A sheet-metal cover in a cleanroom chamber hides an interlock. Its ends have to be closed, yet a steel tongue on the door must enter each time the door shuts.

Datum: mid-height of the cover, 37 mm from the chamber wall; x toward that wall, y up at one end of the chamber and down at the other.
- The cover's inside runs from x = -10.5 to 37 mm and y = -20.5 to 20.5 mm, with corner radii of 1.5 mm at x = -10.5 mm. From x = 34 mm its sides flare outward at a radius of 3 mm to meet the wall.
- The tongue is 3 mm thick. With the door shut it fills x = -3 to 0 and y = -12 to 15 mm. Because it swings with the door, it shifts 1.9 mm toward the wall on its way out.
- Hung doors vary, so allow at least 2 mm round the tongue.
- Two M4 screws come through the cover's side at y = -20.5 mm, at x = 12 and 22 mm, 5 mm behind its end.
- Fingers must be kept off a rod whose tip lies 26 mm behind the cover's end.
- Alcohol wipes; no metal dust.

Quantity: 400 each year.

A door that hangs slightly off will brush this part, so it should be softer than the tongue and shed no metal. I mill it from 10 mm acetal, which also stands alcohol.

The mouth is 8 x 33 mm, with corner radii of 3 mm. Its centre is shifted toward the wall, because the tongue moves that way as the door opens. The rod's tip lies 16 mm behind the cap's inner face, 26 mm from the outside. A 10 mm mouth would not keep all fingers off: a slim one passes it, and ISO 13857 asks for 80 mm behind it. Behind an 8 mm slot 20 mm is enough, and the rod lies 25 mm behind the point where the mouth's chamfer has narrowed to 8 mm. A tongue 3 mm thick would have only 1.5 mm of room there on the chamber side and 1.6 mm on the wall side. I therefore ask its designer to mill it to 2 mm, about the same middle plane, from the cover's end to its tip. That leaves 2 mm on the chamber side and 2.1 mm on the wall side at the worst point, with 3 mm above and below. Its 10 mm wide neck outside the cover must stay 3 mm thick: at 2 mm, a 200 N pull on the locked door, 7 mm from the neck's root, would bend it with 200 x 7 / (10 x 2² / 6) = 210 MPa, about where stainless steel 304 yields. A thin tool could still reach the rod.

A 1 mm chamfer round the outer edge of the mouth leads the tongue in.

The outline follows the cover's inside with 0.4 mm of play on three sides and lies against the fourth, where the screws pull it tight. At the wall the cover's sides flare away from it, which leaves a gap of up to 1.5 mm in each of those two corners. The screws' M4 threads are 12 mm deep and sit in the solid part beside the mouth, at half the thickness.

The part in build123d (millimetres):

```python
"""End cap."""

from build123d import *

SIZE = 914
WALL = 2
SHEET = 1.5  # doors and housing; bent at a radius of one thickness
HALF = SIZE / 2
HOUSING_H = 44
HOUSING_D = 49
ROOM = HOUSING_H / 2 - SHEET
STRIKER_Y = 10
TONGUE_X = 416.5
NECK_W = 10
TONGUE_W = 27
ROD_X = 418
GUIDE_SCREWS = (12, 22)
GUIDE_TAP = 12
CAP_T, CAP_PLAY, MOUTH_W, MOUTH_H, MOUTH_R, FUNNEL = 10, 0.4, 8, TONGUE_W + 6, 3, 1  # a wider mouth lets a finger reach the rod
MOUTH_X, MOUTH_Y = TONGUE_X + 1, STRIKER_Y + (NECK_W - TONGUE_W) / 2  # the tongue swings in on an arc


def outline(*points):
    with BuildSketch() as sketch:
        with BuildLine():
            Polyline(*points, close=True)
        make_face()
    return sketch.sketch


def span(u0, u1, v0, v1):
    return outline((u0, v0), (u1, v0), (u1, v1), (u0, v1))


wall = HALF - WALL - ROD_X
with BuildPart() as cap:
    with BuildSketch() as plan:
        add(span(wall - HOUSING_D + SHEET + CAP_PLAY, wall - CAP_PLAY, -ROOM, ROOM - CAP_PLAY))
        fillet(plan.vertices(), SHEET)
        with Locations((MOUTH_X - ROD_X, MOUTH_Y)):
            RectangleRounded(MOUTH_W, MOUTH_H, MOUTH_R, mode=Mode.SUBTRACT)
    extrude(amount=-CAP_T)
    chamfer(cap.faces().sort_by(Axis.Z)[-1].inner_wires()[0].edges(), FUNNEL)
    with Locations(*[Pos(x, -ROOM, -CAP_T / 2) * Rot(90, 0, 0) for x in GUIDE_SCREWS]):
        Hole(4 / 2, GUIDE_TAP)

result = cap.part
```
